Close the top of a small water-driven gearbox in a pool cleaner, and steady the two shafts that end there.

Datum: the case's rim, on the output axis. The case is 58 x 30 mm outside, centred, with one corner cut from (−17, 15) to (−29, 3), corners rounded to 4 mm outside, and walls of 2 mm. The output shaft, 7 mm across, comes up at the origin; its gear, 22.4 mm across, ends 0.6 mm below the rim. A fixed 2 mm pin at x = 13.8 carries a gear up to 0.2 mm below the rim, and ends 2.0 mm above the rim. In a jam, the gears push it sideways with about 40 N close below the lid.

A washer on the output shaft must rest 6.0 mm above the rim. Over it turns a disc 55 mm across, from 7.2 mm up. The flat underside of the next housing lies 10.0 mm above the rim. There is free room to 35 mm either side in x.

The lid mustn't lift, and the line wants no screws here. It works in water with fine sand. We build 50,000 a year.

Without screws, the housing above has to hold the lid down. Two posts reach up to 9.7 mm, 0.3 mm short of it. They must pass outside the turning disc, so they stand on ears at x = ±31, which leaves 1.9 mm to the disc's rim.

The plate is 2 mm thick and follows the case. A rim under it, 1.2 mm deep, fits inside the walls with 0.1 mm to spare and takes the sideways push from the pin.

That pin ends in a blind hole of 2.1 mm, 2.3 mm deep, under a small boss. Its 2 mm of hold sees 40 / (2 × 2) = 10 MPa, which acetal bears easily. Acetal also runs on the output shaft without grease. That shaft passes a boss 12 mm across, with about 0.25 mm of play, and the boss ends at 6.0 mm as the washer's seat. The piece is moulded, parted under the plate.

CAD program (CadQuery, mm):

```python
"""Gearbox lid."""

import cadquery as cq

DRAFT = 0.7
PLAY = 0.25
SPLIT_Z = 91
TIMER_MODULE = 0.6
PINION_TEETH = 10
WHEEL_TEETH = 36
TIMER_PIN_LENGTH = 30
TIMER_PIN_Z = (52, 53)
TIMER_BORE = 2.15
GEARBOX_EDGE, GEARBOX_WALL, GEARBOX_TOP_Z = [(29, -15), (29, 15), (-17, 15), (-29, 3), (-29, -15)], 2, 81
GEARBOX_POSTS = [(31, -1)]
OUTPUT_D = 7
DISC_Z = 88.2
DISC_WASHER = 1.2


def pairs(points):
    return [(side * x, y) for x, y in points for side in (1, -1)]


TIMER_CENTRES = TIMER_MODULE * (PINION_TEETH + WHEEL_TEETH) / 2


def gearbox_plate(grow, z0, z1):
    outline = cq.Workplane("XY", origin=(0, 0, z0)).polyline(GEARBOX_EDGE).close()
    if grow:
        outline = outline.offset2D(grow, "intersection")
    return outline.extrude(z1 - z0).edges("|Z").fillet(4 + grow)


def post(d, z0, z1, points=((0, 0),), draft=DRAFT):
    """A round of diameter d at z0, narrowing toward z1."""
    return (
        cq.Workplane("XY", origin=(0, 0, z0))
        .pushPoints(points)
        .circle(d / 2)
        .extrude(z1 - z0, taper=draft)
    )


top, boss = GEARBOX_WALL, DISC_Z - DISC_WASHER - GEARBOX_TOP_Z
pin_end = TIMER_PIN_Z[1] + TIMER_PIN_LENGTH - GEARBOX_TOP_Z
timer = [(TIMER_CENTRES, 0)]

lid = gearbox_plate(0, 0, top)
for x, y in GEARBOX_POSTS:
    lid = lid.union(
        cq.Workplane("XY", origin=(0, y, 0))
        .rect(2 * (x + 2.5), 7)
        .extrude(top)
        .edges("|Z")
        .fillet(1.5)
    )

rim = gearbox_plate(-GEARBOX_WALL - 0.1, -1.2, 0).cut(gearbox_plate(-GEARBOX_WALL - 1.2, -1.2, 0))
lid = lid.union(rim)

# they end just under the housing above, so the lid can't lift off
lid = lid.union(post(3.6, top, SPLIT_Z - 0.3 - GEARBOX_TOP_Z, pairs(GEARBOX_POSTS), draft=2))

lid = lid.union(post(OUTPUT_D + 5, top, boss))
lid = lid.cut(post(OUTPUT_D + PLAY, 0, boss))

lid = lid.union(post(5, top, pin_end + 1.6, timer, draft=2))
lid = lid.cut(post(TIMER_BORE - 0.05, 0, pin_end + 0.3, timer, draft=0))

result = lid
```
